- Transparent outer front and top of a swinging hood over an instrument's work chamber. Users watch the run through it.
- Datum: the hood's lower front edge, at its middle.
- An aluminium frame lies 4 mm inside the hood's outer surface. That surface rises straight for 370 mm, turns back through 82° at a 60 mm outside radius, then runs straight for 83 mm.
- The frame has a window 464 × 300 mm, centred 196 mm up.
- Metal trims with the same outer surface begin at ±249.5 mm.
- An ultraviolet tube of 280 to 320 nm burns in the chamber with the hood shut. Its light must not reach the user.
- Temperature may change by 20 °C from that at fitting.
- Quantity: 120 a year. No moulding tool is available.

Glass would be heavy and hard to bend, so I use smoked acrylic. It absorbs most ultraviolet light in this band, but grades differ, and transmission through the chosen sheet must be measured.

The shape curves in one direction only. A flat blank is laser-cut, then bent hot over a simple form. The sheet is 3 mm thick. Its inside radius of 57 mm is 19 times the thickness, gentle enough to bend without marks.

The skin is 498 mm wide, which leaves 0.5 mm to each trim. Acrylic grows about 47 millionths per °C more than aluminium. Over 20 °C that is 498 × 0.000047 × 20 = 0.47 mm, or 0.23 mm a side, so the gap stays open.

For the same reason the skin has no screw holes, where cracks would start. It is held on the frame by an elastic bond, a foam tape 1 mm thick.

The tape sets the sheet's thickness: 3 mm of sheet on 1 mm of tape fills the 4 mm from the frame to the trims' outer surface, where a 4 mm sheet would stand 1 mm proud of the trims. The ultraviolet transmission must be measured through this 3 mm sheet.

The model, in build123d:

```python
"""Hood skin, in its place on the shut hood.

The origin is on the floor under the instrument's middle, with the front toward -Y and Z up.
The brief's datum, the hood's lower front edge, lies at (0, -360, 279).
"""

import math
from build123d import *

DEPTH = 720
HEIGHT = 730
FRONT, REAR = -DEPTH / 2, DEPTH / 2
CROWN_R = 2200
CORNER_R = 60
CORNER_Y = REAR - CORNER_R
SLOPE = math.degrees(math.asin(CORNER_Y / (CROWN_R - CORNER_R)))
CORNER_Z = HEIGHT - CROWN_R + (CROWN_R - CORNER_R) * math.cos(math.radians(SLOPE))
TRIM_X = 249.5
HOOD_Z = 279
HOOD_RUN = 83
SKIN_T = 3  # leaves 1 for the foam tape between skin and frame
Z = Vector(0, 0, 1)


def profile(x):
    """A plane seen from the right: y across, z up, extruding toward the right."""
    return Plane.YZ.offset(x)


def polar(r, angle, centre=(0, 0)):
    return centre[0] + r * math.cos(math.radians(angle)), centre[1] + r * math.sin(math.radians(angle))


def nearest(sketch, *points):
    return [sketch.vertices().sort_by_distance((*p, 0))[0] for p in points]


def strip(path, t, r):
    """The section of sheet, t thick, folded along a middle line with the inner radius r."""
    points = [Vector(p) for p in path]
    normals = [(b - a).normalized().cross(Z) for a, b in zip(points, points[1:])]
    mitres = [normals[0], *((m + n) / (1 + m.dot(n)) for m, n in zip(normals, normals[1:])), normals[-1]]
    right, left = ([tuple(p + m * (s * t / 2))[:2] for p, m in zip(points, mitres)] for s in (1, -1))
    with BuildSketch(mode=Mode.PRIVATE) as section:
        Polygon(*right, *left[::-1], align=None)
        for k in range(1, len(points) - 1):
            inner, outer = (left, right) if normals[k - 1].cross(normals[k]).Z > 0 else (right, left)
            fillet(nearest(section, inner[k]), r)
            fillet(nearest(section, outer[k]), r + t)
    return section.sketch


def hood_top(inset, run):
    """(y, z) on the hood's sloping top: inset under its outside, run behind its bend."""
    return polar(run, SLOPE, polar(CORNER_R - inset, 90 + SLOPE, (-CORNER_Y, CORNER_Z)))


def hood_section(inset, t, bottom, run=HOOD_RUN):
    middle = inset + t / 2
    knee = CORNER_Z + (CORNER_R - middle) * math.tan(math.radians(45 - SLOPE / 2))
    return strip([(FRONT + middle, bottom), (FRONT + middle, knee), hood_top(middle, run)], t, CORNER_R - inset - t)


with BuildPart() as skin:
    with BuildSketch(profile(0)):
        add(hood_section(0, SKIN_T, HOOD_Z))
    extrude(amount=TRIM_X - 0.5, both=True)

result = skin.part
```
